- Pressure barrel of an air-over-oil cylinder; a 70 mm piston moves 13 mm in it. Heights are from the barrel's lower end.
- Below: a spigot Ø69.94 x 2.5, and a Ø2.5 pin standing up 2.25 mm at radius 37.5.
- Above: an aluminium block with a recess Ø80.06, from 55.5 to its floor at 63.5. The recess has a 2 mm lead-in. The joint must hold oil.
- Piston, put in from above: seal at 54.5 to 60.5 and wear band at 47 to 51 at rest; both go down 13 mm.
- Two Ø7 pins stand out of the piston, 90° clockwise from the locating pin seen from above, at 20.5 and 28.5 at rest. They are put in from outside, once the piston is in the barrel. They must pass through the wall and stop the piston turning.
- Oil at 110 bar above the seal; the room below must breathe.
- Clamped endwise with about 100 kN.
- 1,500 a year.

The barrel has to hold 110 bar at the top and be open at the side lower down, so I keep the two zones apart. It is seamless S355 tube, turned inside and out in one chucking to 80 by 70 mm, then slotted, deburred and honed.

The slot is 7.2 mm wide and runs from 3.4 to 32.6 mm, 0.6 mm beyond the pins at each end of travel. The wear band comes down to 34 mm, so it never crosses the slot's edge. The slot also vents the lower room.

A 4 mm groove from 58 mm up takes a 2 mm O-ring with a back-up ring, inside the recess and past its lead-in. It leaves about 3.2 mm of wall at the thinnest place: 120 MPa of hoop stress, about 220 MPa with the clamping, against 355 at yield. The upper bore has a 2 mm lead-in at 20° for the piston seal. A blind Ø2.7 hole below takes the pin.

The part in FreeCAD (millimetres):

```python
"""Oil barrel."""

import math
import FreeCAD as App
import Part
from FreeCAD import Vector

STROKE = 13
OIL_BORE = 70
EDGE = 0.5
RAMP_L, RAMP_ANGLE = 2, 20  # on each edge that a seal is pushed over
RAMP = RAMP_L * math.tan(math.radians(RAMP_ANGLE))
STATIC_DEPTH = 1.6
STATIC_W = 2.65
POINT = math.tan(math.radians(31))  # height of a drill's point over its radius
DOWEL_XY = (0, 37.5)
DOWEL_HOLE = 2.7
DOWEL_DEPTH = 3
OIL_OD = 80
OIL_BARREL_L = 63.5
BARREL_SEAL_Z = 58
BACK_UP_T = 1.35  # ring under the O-ring
SLOT_W, SLOT_OVERRUN = 7.2, 0.5  # the slot ends below the wear band's track
PINS_Z = (-43, -35)
SLOT_Z = (OIL_BARREL_L + PINS_Z[0] - STROKE - SLOT_OVERRUN, OIL_BARREL_L + PINS_Z[1] + SLOT_OVERRUN)
Z = Vector(0, 0, 1)


def turned(points):
    """A solid of revolution about Z from its (radius, height) outline."""
    outline = [Vector(r, 0, z) for r, z in points]
    face = Part.Face(Part.makePolygon(outline + outline[:1]))
    return face.revolve(Vector(0, 0, 0), Z, 360)


def drilled(x, y, d, depth):
    """A hole up from z = 0 that ends in the drill's point."""
    hole = Part.makeCylinder(d / 2, depth, Vector(x, y, 0))
    point = Part.makeCone(d / 2, 0, d / 2 * POINT, Vector(x, y, depth))
    return hole.fuse(point)


def slot(z0, z1, w, length):
    """An upright slot along +x, with its end arcs centred at z0 and z1."""
    r = w / 2
    a, b = Vector(0, -r, z0), Vector(0, r, z0)
    c, d = Vector(0, r, z1), Vector(0, -r, z1)
    wire = Part.Wire([
        Part.Arc(a, Vector(0, 0, z0 - r), b).toShape(),
        Part.LineSegment(b, c).toShape(),
        Part.Arc(c, Vector(0, 0, z1 + r), d).toShape(),
        Part.LineSegment(d, a).toShape(),
    ])
    return Part.Face(wire).extrude(Vector(length, 0, 0))


outer, inner = OIL_OD / 2, OIL_BORE / 2
root = outer - STATIC_DEPTH
groove_top = BARREL_SEAL_Z + BACK_UP_T + STATIC_W

barrel = turned([
    (inner + EDGE, 0),
    (outer - EDGE, 0),
    (outer, EDGE),
    (outer, BARREL_SEAL_Z),
    (root, BARREL_SEAL_Z),
    (root, groove_top),
    (outer, groove_top),
    (outer, OIL_BARREL_L - EDGE),
    (outer - EDGE, OIL_BARREL_L),
    (inner + RAMP, OIL_BARREL_L),
    (inner, OIL_BARREL_L - RAMP_L),
    (inner, EDGE),
])
barrel = barrel.cut(drilled(*DOWEL_XY, DOWEL_HOLE, DOWEL_DEPTH))
# guides the piston's pins and vents the room below the piston
barrel = barrel.cut(slot(*SLOT_Z, SLOT_W, OIL_OD))

result = barrel
Part.show(result)
```
